Owners want to see how full a pool robot is without opening it, so its curved hood has an opening 133 mm wide that reaches from 52 to 132 mm ahead of the central outlet's axis, with a recess 2.5 mm deep and a ledge about 4 mm wide round it. The ledge has three flat undersides that can be used: one on the centreline 128 mm ahead of the axis and about 20 mm below the hood's skin, and two at 57 mm either side, 56 mm ahead and about 15 mm below the skin. The part lies flush with the skin, meets sun, chlorinated water and the odd thumb, and is needed 30,000 times a year.

Polycarbonate is clear and tough enough for snap hooks, where acrylic would tend to crack. Plain grades yellow in the sun, so it must be a UV-stabilised one. The pane follows the hood's skin at 2.4 mm thickness and stands 0.3 mm clear of the opening's edge.

Three hooks hold it, one at the front and two at the rear, so there are no screws in view and no glue to cloud it. Each catches up to 0.6 mm under the ledge and has a sloped tip that leads it in. The rear legs are the shortest, about 12.5 mm long and 1.7 mm thick, and bend with 1.5 x 1.7 x 0.6 / 12.5² = 1% strain.

Over each barb the pane has a small slot. Mould steel reaches through it to form the catch, so no slide is needed. The widest corners are cut flat, which keeps the gate's stub clear of the hood.

The part in CadQuery (millimetres):

```python
"""Window, drawn where it stands in the robot: z runs up the outlet's axis from the pool floor, and -y is ahead."""

import math
import cadquery as cq

SHUT_OFF = 3.5  # degrees from the pull, where a mould's steel shuts on steel
SHUT_SLOPE = math.tan(math.radians(SHUT_OFF))
SIDES = (1, -1)
HOOD_Z = 70
HOOD_LINES = {
    "crown": [(-78, 0, 200), (-70, 0, 199), (-63, 0, 200), (-56, 0, 202), (-44, 0, 202), (-22, 0, 200.5), (-10, 0, 200), (0, 0, 202), (10, 0, 210), (21, 0, 227), (29, 0, 243.5), (35, 0, 246.5), (42, 0, 234.5), (50, 0, 211), (58, 0, 194.5), (66, 0, 184)],
    "nose edge": [(-78, 8, 199.8), (-70, 8, 198.8), (-63, 10, 199.8), (-56, 16, 201.5), (-50, 38, 200.5), (-42, 56, 199), (-33, 68, 197.5), (-20, 73, 196), (-8, 71, 196), (0, 70, 198.5), (10, 68, 207.5), (21, 64, 224), (29, 60, 240), (35, 58, 243), (42, 56, 231.5), (50, 54, 209), (58, 52, 193), (66, 52, 183)],
    "nose foot": [(-78, 22, 199.2), (-70, 22, 198.2), (-63, 32, 196.5), (-54, 54, 194.5), (-43, 72, 193), (-30, 79, 193), (-20, 78.5, 194), (-8, 76, 195.3), (0, 75.5, 198), (10, 76, 207), (21, 76, 223), (29, 74, 238), (35, 72, 240.5), (42, 70, 229.5), (50, 68, 208), (58, 66, 192.5), (66, 66, 182.5)],
    "ridge edge": [(-78, 86, 196), (-69, 86, 194), (-49, 86, 192.5), (-34, 85.5, 192.5), (-21, 84, 193), (-8, 81, 194.5), (0, 81, 197.5), (10, 85, 206.3), (21, 89, 222), (29, 88, 236), (35, 86, 238), (42, 81, 227.5), (50, 78, 207), (58, 76, 191.5), (66, 76, 182)],
    "ridge foot": [(-78, 92, 191), (-68, 94, 188.5), (-48, 97.5, 184), (-35, 97.5, 183.5), (-26, 94, 186), (-11, 88, 191), (0, 88, 196.8), (10, 94, 205.5), (21, 101, 220.5), (29, 101, 233.5), (35, 99, 234.5), (42, 94, 225), (50, 88, 205.5), (58, 86, 190.5), (66, 86, 181.5)],
    "dome edge": [(-78, 104, 189), (-60, 104, 185.2), (-42, 102, 183.2), (-34, 102, 183.3), (-25, 112, 185), (-15, 127, 188), (-2, 140.5, 193.5), (7, 145, 201), (17, 144, 212), (26, 136, 223), (34, 126, 227), (42, 116, 219), (50, 108, 202), (58, 101, 188.5), (66, 98, 180.5)],
    "dome foot": [(-78, 116, 187), (-60, 114, 184), (-42, 107, 182.5), (-34, 107, 181), (-24, 119, 178), (-14, 138, 175.5), (-1, 155, 174), (7, 157.5, 174), (20, 157.5, 174.5), (34, 151, 176), (50, 132, 179), (58, 119, 180), (66, 112, 179)],
    "band foot": [(-78, 163, 181), (-60, 163, 180.5), (-40, 163.5, 178), (-22, 163, 175.5), (-5, 162, 174), (5, 162, 174), (22, 163, 174.5), (40, 163.5, 177), (60, 163, 180), (66, 163, 180)],
    "band edge": [(-78, 169, 181), (-60, 169, 180.6), (-40, 168.5, 181), (-22, 168, 183.5), (0, 167.5, 186), (22, 168, 183.5), (40, 168.5, 181), (60, 169, 180.4), (66, 169, 180.4)],
    "shoulder": [(-78, 202.5, 180.5), (-60, 202.5, 180.5), (-30, 202, 182.3), (0, 202, 186), (30, 202, 182.3), (60, 202.5, 180.5), (66, 202.5, 180.5)],
}
HOOD_BLENDS = [60, 4, 6, 2.5, 2.5, 4, 2, 2, 4]  # how far each line's rounding reaches
WINDOW_T, WINDOW_HALF = 2.4, 65.7  # its corners are flattened there, so that the gate's stub stays clear of the hood


def inset(points, d):
    """An open line of points, moved by d to its left."""
    ways = [cq.Vector(b[0] - a[0], b[1] - a[1]).normalized() for a, b in zip(points, points[1:])]
    moved = []
    for k, (u, v) in enumerate(points):
        before, after = ways[max(k - 1, 0)], ways[min(k, len(ways) - 1)]
        way = (before + after).normalized()
        far = (d[k] if isinstance(d, list) else d) / way.dot(before)
        moved.append((u - way.y * far, v + way.x * far))
    return moved


def flipped(points):
    """The same line on the other side, run backward."""
    return [(-u, v) for u, v in reversed(points)]


def along(keys, t):
    """The values at t on a smooth curve through rows of (t, value, value, ...)."""
    k = max(i for i in range(len(keys) - 1) if i == 0 or keys[i][0] <= t)
    a, b, before, after = keys[k], keys[k + 1], keys[max(k - 1, 0)], keys[min(k + 2, len(keys) - 1)]
    h = b[0] - a[0]
    s = (t - a[0]) / h
    return tuple((1 + 2 * s) * (1 - s) ** 2 * a[i] + s * s * (3 - 2 * s) * b[i] + h * s * (1 - s) ** 2 * (b[i] - before[i]) / (b[0] - before[0])
                 + h * s * s * (s - 1) * (after[i] - a[i]) / (after[0] - a[0]) for i in range(1, len(a)))


def hood_section(angle, depth):
    """The hood's cross section in the plane at that angle, that deep under the skin."""
    now, then = ([along(line, t) for line in HOOD_LINES.values()] for t in (angle, angle + 0.1))
    half = now + [(now[-1][0] + 9, 98 - 3 * depth)]
    drift = [cq.Vector(b[0] - a[0], b[1] - a[1]) * (1 / (a[1] * math.radians(0.1))) for a, b in zip(now, then)] + [cq.Vector(0, 0, 0)]
    normals = [(cq.Vector(*a) - cq.Vector(*b)).normalized() for a, b in zip(half, inset(half, 1))]
    half = inset(half, [-depth * math.hypot(1, n.dot(v)) for n, v in zip(normals, drift)])
    half[0] = (0, half[0][1])
    line = [cq.Vector(x, r * math.sin(math.radians(angle)), HOOD_Z + r * math.cos(math.radians(angle))) for x, r in flipped(half[1:]) + half]
    blends = HOOD_BLENDS + [4 + 9 * math.cos(math.radians(1.3 * angle)) ** 2 - depth / 2]
    blends = blends[:0:-1] + blends
    edges, last = [], line[0]
    for before, corner, after, blend in zip(line, line[1:], line[2:], blends):
        a, b = (corner + (p - corner) * (1 / math.hypot(2.3, (p - corner).Length / blend)) for p in (before, after))
        # The crown is laid in narrow strips
        strips = 4 if 0 in (before.x, corner.x) else 1
        for k in range(strips):
            edges.append(cq.Edge.makeLine(last + (a - last) * (k / strips), last + (a - last) * ((k + 1) / strips)))
        edges.append(cq.Edge.makeBezier([a, corner, b]))
        last = b
    return cq.Wire.assembleEdges([*edges, cq.Edge.makeLine(last, line[-1]), cq.Edge.makeLine(line[-1], line[0])])


def hood_body(depth=0):
    return cq.Workplane(obj=cq.Solid.makeLoft([hood_section(angle, depth) for angle in range(-78, 67, 6)]))


def window_prism(grow, zs, draft=1):
    """The window's plan, that much larger at the skin's height, opening upward."""
    def plan(z):
        g = grow + (z - 240) * math.tan(math.radians(draft))
        side = [(66.5 + g, -57), (63 + g, -88), (58.5 + g, -110 - g / 2)]
        nose = [(53 + g * 0.6, -117 - g), (0, -132 - g), (-53 - g * 0.6, -117 - g)]
        back = [(-47 - g / 3, -54 + g), (0, -73.5 + g), (47 + g / 3, -54 + g)]
        top = [(53, -51.5 + g), (63 + g * 0.6, -52 + g)]
        other_side, other_top = flipped(side), flipped(top)
        return (
            cq.Workplane("XY", origin=(0, 0, z))
            .moveTo(*side[0]).threePointArc(side[1], side[2])
            .lineTo(*nose[0]).threePointArc(nose[1], nose[2])
            .lineTo(*other_side[0]).threePointArc(other_side[1], other_side[2])
            .lineTo(*other_top[0]).lineTo(*other_top[1])
            .lineTo(*back[0]).threePointArc(back[1], back[2])
            .lineTo(*top[0]).lineTo(*top[1])
            .close()
            .val()
        )
    return cq.Workplane(obj=cq.Solid.makeLoft([plan(z) for z in zs], True))


WINDOW_HOOKS = [(0, -128, -1, 206), (57, -55.9, 1, 244), (-57, -55.9, 1, 244)]  # x, y of the ledge's edge, way of the barb, z of its catch


def on_hook(hook, side):
    """A side view of (way of the barb, z) points, as wide as that hook, which tapers to 6 at its catch"""
    x, y, way, z = hook
    ends = [
        cq.Wire.makePolygon([cq.Vector(x + s * (3 + (v - z) * SHUT_SLOPE), y + way * u, v) for u, v in side], close=True)
        for s in SIDES
    ]
    return cq.Workplane(obj=cq.Solid.makeLoft(ends, True))


def hook_slots():
    """Over each barb the window is open, for the steel that forms the catch."""
    return [on_hook(hook, [(-0.2, hook[3] - 0.1), (0.7, hook[3] - 0.1), (0.7 + (280 - hook[3]) * SHUT_SLOPE, 280), (-0.9, 280)]) for hook in WINDOW_HOOKS]


window = (
    window_prism(-0.3, (190, 280))
    .intersect(cq.Workplane("XY", origin=(0, -70, 235)).box(2 * WINDOW_HALF, 140, 100))
    .intersect(hood_body())
    .cut(hood_body(WINDOW_T))
)

# Three snap hooks with a lead-in
hook_limit = hood_body(1.2)
for hook in WINDOW_HOOKS:
    z = hook[3]
    barb = on_hook(hook, [(0.6, 275), (0.6, z - 1), (-0.6, z - 4), (-1.7, z - 4), (-2.6, 275)])
    window = window.union(barb.intersect(hook_limit))
for slot in hook_slots():
    window = window.cut(slot)

result = window
```
